Dust must be kept out of the two side seams of a robot's elbow. At each seam the end of a turning barrel, 154 mm across, faces a flat aluminium cheek. The barrel's edge has a step cut into it: 146 mm across at its root and 2 mm deep. From the floor of that step to the cheek is 3.5 mm.

The seal sits on the step and turns with the barrel, up to 170°/s, through 192° and back, for two shifts a day. It has no pressure or grease to hold, since the bearings behind it are sealed. Drag should be small, and the barrel is lowered sideways between the cheeks with the seals already on. Where it enters, the cheeks' rims have a 1.2 mm chamfer inside. Each robot takes two, so 600 a year.

At 170°/s the rim slides at 2.97 × 0.077 = 0.23 m/s. That is slow, but it goes on all day, and a rubber or foam ring pressed on a dry cheek would drag and wear. Oiled felt slides and catches dust, so I use that.

The ring is 154 mm outside and 146.2 inside, which slips over the step's root with 0.2 mm to spare. It is 4 mm thick in a room of 3.5, so it is squeezed by 0.5 mm, or an eighth. That is light: it keeps drag low and lets the barrel go in between the cheeks, but leaves little for wear.

A flat ring needs no tool. It is cut by laser from dry sheet and glued to the step, so it always rubs on the cheek and never on the barrel. The oil goes on once the glue has set, since glue does not hold on oily felt.

CAD program (FreeCAD, mm):

```python
"""Axis 3 seal."""

import FreeCAD as App
import Part
from FreeCAD import Vector

BARREL_R = 77
SEAL_LIP = 4
FORK_FELT = 4

r = BARREL_R
thick = FORK_FELT
wide = SEAL_LIP

result = Part.makeCylinder(r, thick).cut(Part.makeCylinder(r - wide + 0.1, thick))
Part.show(result)
```
